This shaft lets a handwheel turn the spindle of an indexing head by exactly 4 degrees a turn, and must not be driven back by the work.

Distances run outward from the middle of the worm wheel.
1. Wheel: bronze, 90 teeth, module 1.5, 20 degree flanks, 14 mm wide; its axis is 80 mm from the shaft's.
2. Support: a C45 steel sleeve with a 20 mm bore, from 46 to 168 mm. Its inner end may take thrust.
3. Thrust bearing 51104 from 168 to 178 mm, then two M20 × 1 lock nuts, each 6 mm.
4. Handwheel: 16 mm bore from 192 to 216 mm, with a 5 × 5 × 18 mm key and an M6 end screw.
5. Room at the inner end: 39 mm in diameter, to 22 mm past the wheel's middle. It is bored about an axis 4 mm from the shaft's, so only 31 mm is free about the shaft.
6. Worst load: 60 N m at the wheel.
7. Oiled by hand; 600 a year.

Four degrees a turn on 90 teeth means a single-start worm. The wheel's pitch diameter is 135 mm, so an 80 mm centre distance leaves 25 mm for the worm. The lead angle is then 3.4 degrees, low enough for friction to hold the work.

The 60 N m load gives a thrust of 60 / 0.0675 = 890 N. A 28 mm collar at the sleeve's inner end takes it one way, and bearing and nuts the other. The worm overhangs the sleeve by 46 mm. With the side forces, a plain 20 mm shaft would see about 35 MPa in bending at the sleeve's mouth.

The threaded part is 36 mm long. The neck between it and the collar gives the thread tool room to run out. The rest steps down outward, 20 mm to 16 mm, so that every part slides on from the handwheel's end.

I turn it in 31CrMoV9 and chase the worm. Nitriding hardens the flanks with little distortion; then journals and collar are ground and the flanks polished. A grinding wheel can't reach into a sharp corner between journal and collar; the radius it leaves would keep the collar off the sleeve. So that corner has a relief 2 mm wide and 0.3 mm deep in the journal, running 0.1 mm into the collar's face, out to 21 mm in diameter. With it, bending there is about 39 MPa, which is still low.

The part in CadQuery (millimetres):

```python
"""Worm shaft."""

from math import pi, radians, tan
import cadquery as cq

PLAY = 0.04
EDGE = 0.5
COARSE = {4: 0.7, 5: 0.8, 6: 1, 8: 1.25, 10: 1.5, 12: 1.75}

MODULE = 1.5
WORM_D = 25
FLANK = 20
LEAD = pi * MODULE
WORM_L = 36
SHAFT_D = 20
HUB_BORE = 16
SLEEVE_X = 46
DIAL_X = 178
HUB_X = 192
DISH_X = 216
DRIVE_KEY = (5, 18)
KEY_X = 204
KEYSEAT = 3
RELIEF_W, RELIEF_DEEP = 2, 0.3  # grinding relief in the journal, at the collar
FACE_D, FACE_DEEP = 21, 0.1  # the same relief in the collar's face
WORM_R = WORM_D / 2 + MODULE
SHAFT_R = SHAFT_D / 2
HUB_R = (HUB_BORE - 0.02) / 2
END = DISH_X - 0.5
WORM = [
    (0, -WORM_L / 2),
    (WORM_R - EDGE, -WORM_L / 2),
    (WORM_R, -WORM_L / 2 + EDGE),
    (WORM_R, SLEEVE_X - EDGE),
    (WORM_R - EDGE, SLEEVE_X),
    (FACE_D / 2, SLEEVE_X),
    (FACE_D / 2, SLEEVE_X - FACE_DEEP),
    (SHAFT_R - PLAY / 2 - RELIEF_DEEP, SLEEVE_X - FACE_DEEP),
    (SHAFT_R - PLAY / 2 - RELIEF_DEEP, SLEEVE_X + RELIEF_W),
    (SHAFT_R - PLAY / 2, SLEEVE_X + RELIEF_W),
    (SHAFT_R - PLAY / 2, DIAL_X - 1),
    (SHAFT_R, DIAL_X + 1),
    (SHAFT_R, HUB_X - EDGE),
    (SHAFT_R - EDGE, HUB_X),
    (HUB_R, HUB_X),
    (HUB_R, END - EDGE),
    (HUB_R - EDGE, END),
    (0, END),
]
WORM_NECKS = [(SHAFT_D, WORM_L / 2, SLEEVE_X - 6), (18.6, DIAL_X - 1, DIAL_X + 1)]


def groove(d, z0, z1):
    return cq.Workplane("XY", origin=(0, 0, z0)).circle(d).circle(d / 2).extrude(z1 - z0)


def tapped(body, d, depth):
    """Blind threads, with two pitches of drilled hole under them."""
    body = body.faces(">Z").workplane(origin=(0, 0, 0)).hole(round(d - COARSE[d], 1), depth + 2 * COARSE[d])
    return body.faces(">Z").workplane(origin=(0, 0, 0)).hole(d, depth)


side = [(WORM_D / 2 + h, LEAD / 4 + h * tan(radians(FLANK))) for h in (-1.25 * MODULE, 1.25 * MODULE)]
one_turn = (
    cq.Workplane("XZ")
    .polyline([(r, -z) for r, z in side] + side[::-1])
    .close()
    .sweep(cq.Workplane(obj=cq.Wire.makeHelix(LEAD, LEAD, WORM_D / 2)), isFrenet=True)
)

part = cq.Workplane("XZ").polyline(WORM).close().revolve(360, (0, 0, 0), (0, 1, 0))
for neck in WORM_NECKS:
    part = part.cut(groove(*neck))
for k in range(-5, 5):
    part = part.cut(one_turn.translate((0, 0, (k - 0.25) * LEAD)))

keyseat = (
    cq.Workplane("YZ", origin=(HUB_BORE / 2 - KEYSEAT, 0, KEY_X))
    .slot2D(DRIVE_KEY[1], DRIVE_KEY[0], 90)
    .extrude(KEYSEAT)
)
part = part.cut(keyseat)
part = tapped(part, 6, 12)

result = part
```
